One of two plates that form the sides of a demolition pulverizer's housing and fixed jaw. 300 a year, outdoors, among falling concrete.

Positions in mm from the jaw pivot (x forward, z up):
- Welded-in round pieces: pivot boss 172 at (0, 0), cylinder boss 122 at (−384, 760), cross tube 133 at (−386, −175).
- Deck's underside: z = 972, from x = −346.
- Thinner side panel: meets this plate along x = −233 down to z = 495, then across to the front plate.
- Front plate: inner face 122 from the pivot, leaning 28° forward, met from 22 to 310 along it.
- Back plate, welded inside: (−147, 64), (−471, 192), (−394, 446), (−583, 827), (−303, 961).
- Tooth seat: 492 to 777 along a line 111.5° below forward, 151 behind it.

Loads per plate in a full bite at the tips: 608 kN forward and 300 kN down at the pivot (678 kN together), 445 kN at the cylinder boss, 237 kN across the jaw 870 out.

The plate is a bent beam from the cylinder boss round the pivot to the jaw's tip, so I let its depth follow the bending. It is 30 mm thick. At 700 mm from the pivot it is 123 mm deep, and 237 kN × 170 mm / 75,600 mm³ gives about 530 MPa if nothing else helps, and more nearer the end. S355 would yield, so it is 450 HB wear steel, which also stands up to the rubble. It is preheated for welding.

The front lobe is a 140 mm radius about the pivot. That leaves 53 mm of plate below the hole and more above it, and 678 kN over 2 × 53 × 30 mm² is 213 MPa.

The outline and all three holes are thermally cut in one go. Cut edges hold about 1 mm, so each hole is 2 mm larger than its round piece and the weld closes the gap. The back edge runs in long curves outside the back plate, which leaves a land for its fillet.

CAD program (FreeCAD, mm):

```python
"""Side plate in side view: x forward, y up. The jaw pivot is at PIVOT, not at the origin."""

import FreeCAD as App
import Part
from FreeCAD import Vector
from math import cos, radians, sin, tan

GAP = 0.1  # welds and their root gaps are not drawn; plate edges are dressed to fit when they are tacked
FIT, ROOM = 1, 2  # round a piece in a cut hole, and beside a cut edge that must not bear
PIVOT, ROD_PIN, TUBE_AT = (-27, 813), (-411, 1573), (-413, 638)
FIXED_DIP = 111.5
SIDE_T = 30
SKIN_T = 12
SIDE_BACK = [(-658, 584, 1250), (-452, 1258, 500), (-652, 1654, 175)]
PANEL_CORNER, PANEL_FOOT, LOBE_R, LOBE_STEP = (-260, 1308, 180), 310, 140, 22
DECK_Z = 1785
DECK_X = 373
FRONT_R = 128
FRONT_DIP = 28
TUBE_D = 133
MAIN, SMALL = (115, 180, (126, 124), 150, 16, 72), (80, 130, (84, 84), 100, 12, 52)
BOSS_STEP = 8
SEAT_U = (492, 777)
SEAT_N = -151


def about(dip, u, n, *radius):
    """Side-view place of a point u along a line that dips from the pivot, and n to its left."""
    c, s = cos(radians(dip)), sin(radians(dip))
    return (PIVOT[0] + u * c + n * s, PIVOT[1] - u * s + n * c, *radius)


def fixed(*point):
    return about(FIXED_DIP, *point)


def plate(corners, thickness):
    """A plate bounded by straights through corners (x, y), rounded where one has a radius as well."""
    points = [Vector(c[0], c[1], 0) for c in corners]
    body = Part.Face(Part.makePolygon(points + points[:1])).extrude(Vector(0, 0, thickness))
    for x, y, *radius in corners:
        if radius:
            middle = Vector(x, y, thickness / 2)
            corner = min(body.Edges, key=lambda e: e.CenterOfMass.distanceToPoint(middle))
            body = body.makeFillet(radius[0], [corner])
    return body


def round_hole(at, d):
    """A cutter for a round hole through the plate."""
    return Part.makeCylinder(d / 2, SIDE_T, Vector(at[0], at[1], 0))


def tube_hole(at, d):
    """A cut hole with room for its tolerance; the round piece lies against one side of it."""
    return round_hole((at[0], at[1] + FIT - GAP), d + 2 * FIT)


edge = FRONT_R - SKIN_T / 2 - GAP
result = plate([(-DECK_X, DECK_Z), (PANEL_CORNER[0], DECK_Z), PANEL_CORNER, about(FRONT_DIP, edge, PANEL_FOOT),
                about(FRONT_DIP, edge, LOBE_STEP), about(FRONT_DIP, LOBE_R, LOBE_STEP),
                fixed(LOBE_R, LOBE_R * tan(radians(FIXED_DIP - FRONT_DIP) / 2), LOBE_R),
                fixed(LOBE_R, -148, 50), fixed(372, -148, 70), fixed(423, -80), fixed(SEAT_U[0] - ROOM, -80),
                fixed(SEAT_U[0] - ROOM, SEAT_N), fixed(SEAT_U[1], SEAT_N), fixed(SEAT_U[1], -209), *SIDE_BACK],
               SIDE_T)
for at, pin in ((PIVOT, MAIN), (ROD_PIN, SMALL)):
    result = result.cut(round_hole(at, pin[1] - BOSS_STEP + 2 * FIT))
result = result.cut(tube_hole(TUBE_AT, TUBE_D))
Part.show(result)
```
